The middle fingertip of a prosthetic hand needs a soft, grippy skin over its hard nylon core. From the fingertip joint, the core runs from 5 to 34.7 mm, is 9 mm high, widens from 10 mm near the joint to 12 mm at the pad, and droops 1.8 mm toward the palm. Near the joint its middle lies 1.2 mm to the palm side of the joint's axis, and its rear face slants by 18°, from 3.9 mm on the back to 6.9 mm on the palm side. The tip folds 90° against the segment behind it. The skin must hold in a pinch of 15 N and under a 50 N push at 29 mm from the joint, in wet hands' work, and the clinic must be able to renew it. All wearers share this size: 300 a year.

A shared size justifies a mould, so the cap is compression-moulded in silicone, which grips and stands water. The wall is moulded 1.45 mm thick, enough to give under the pad while the core carries the load. That brings the fingertip to 36 mm long and 14.6 mm wide at the pad.

The hollow is 0.15 mm smaller than the core all round, so the cap sits under tension. The core is widest at its pad, and the narrower mouth, about 10 mm across, closes behind it. It has to stretch by about a fifth to pass the 12 mm pad, which silicone does easily.

Tension alone doesn't hold the cap in wet work. At a modulus of 2 MPa it presses the cap on with some 15 N in all, and the core tapers by only 2° a side, so a few newtons would slide a wet cap off. It is therefore bonded on with silicone adhesive: over some 900 mm² of core, even 0.1 MPa holds 90 N. The clinic slits a worn cap, peels it off, cleans the core and glues on the next.

The rim is cut at a slant of 18°. On the back it reaches nearer the joint and covers the core; on the palm side it stands further off, where the segment comes close as the finger folds.

The part in build123d (millimetres):

```python
"""Long tip cap."""

from math import cos, radians, sin
from build123d import *

STEM_Y = -1.2
STEM_PIN = 11
TIP_LENGTH, LONG_TIP_LENGTH, TIP_DOME, TIP_DROOP = 32, 36, 7, 1.8
TIP_H, TIP_W = 11.6, (12.6, 14.6)  # wide at the joint and at the pad
CAP_WALL, CAP_START, CAP_SLANT = 1.3, 5, 18
CAP_GRIP = 0.15  # a cap is moulded this much tighter than its core all round
CORE_PIN, PIP_D = 10, 2.08  # for the shorter cap of index, ring and little finger, whose two pips touch the pin in its core; this cap has none
MIN_Z = (Align.CENTER, Align.CENTER, Align.MIN)


def polar(r, angle):
    return Vector(r * cos(radians(angle)), r * sin(radians(angle)))


def oval(x, y0, y1, z0, z1, n, camber=0, slope=0):
    """A section across x. n: 2 is an ellipse, 4 nearly square; camber drops both sides, slope raises the +y side."""
    points = []
    for k in range(24):
        ray = polar(1, 15 * k - 60)
        u, v, _ = ray / (abs(ray.X) ** n + abs(ray.Y) ** n) ** (1 / n)
        across = u * (y1 - y0) / 2
        points.append(Vector(x, (y0 + y1) / 2 + across, (z0 + z1 + v * (z1 - z0)) / 2 - camber * u * u + slope * across))
    return Wire([Edge.make_spline(points, periodic=True, parameters=list(range(25)))])


def body(rows):
    return Solid.make_loft([oval(*row) for row in rows])


def tip_form(inset=0, length=TIP_LENGTH):
    """The fingertip with its built-in bend, less an inset."""
    shaft, rows = length - TIP_DOME, []
    stations = [(shaft * k / 13, 1) for k in range(13)] + [(shaft + (TIP_DOME - inset) * sin(radians(a)), cos(radians(a))) for a in range(0, 86, 17)]
    for x, shrink in stations:
        share = x / shaft
        middle = STEM_Y - TIP_DROOP * share ** 2.7
        high = (TIP_H / 2 - inset) * shrink
        half = ((TIP_W[0] + (TIP_W[1] - TIP_W[0]) * share) / 2 - inset) * shrink
        rows.append((x, middle - high, middle + high, -half, half, 2 + shrink))
    return body(rows)


def long_tip_form(inset=0):
    return tip_form(inset, LONG_TIP_LENGTH)


CAP_RIM = Plane((CAP_START, 0, 0), z_dir=polar(1, CAP_SLANT))


def cap_hollow(form):
    inside = form(CAP_WALL + CAP_GRIP)
    with BuildPart() as hollow:
        add(inside)
        if form is tip_form:  # the index finger's cap works a touch screen
            with Locations(*[Pos(STEM_PIN, STEM_Y) * Rot(X=side) * Pos(0, 0, CORE_PIN / 2 - CAP_GRIP) for side in (0, 180)]):
                Cylinder(PIP_D / 2, 2, align=MIN_Z, mode=Mode.SUBTRACT)
    return hollow.part


form = long_tip_form

outside, hollow = form(), cap_hollow(form)
with BuildPart() as part:
    add(outside)
    split(bisect_by=CAP_RIM)
    add(hollow, mode=Mode.SUBTRACT)

result = part.part
```
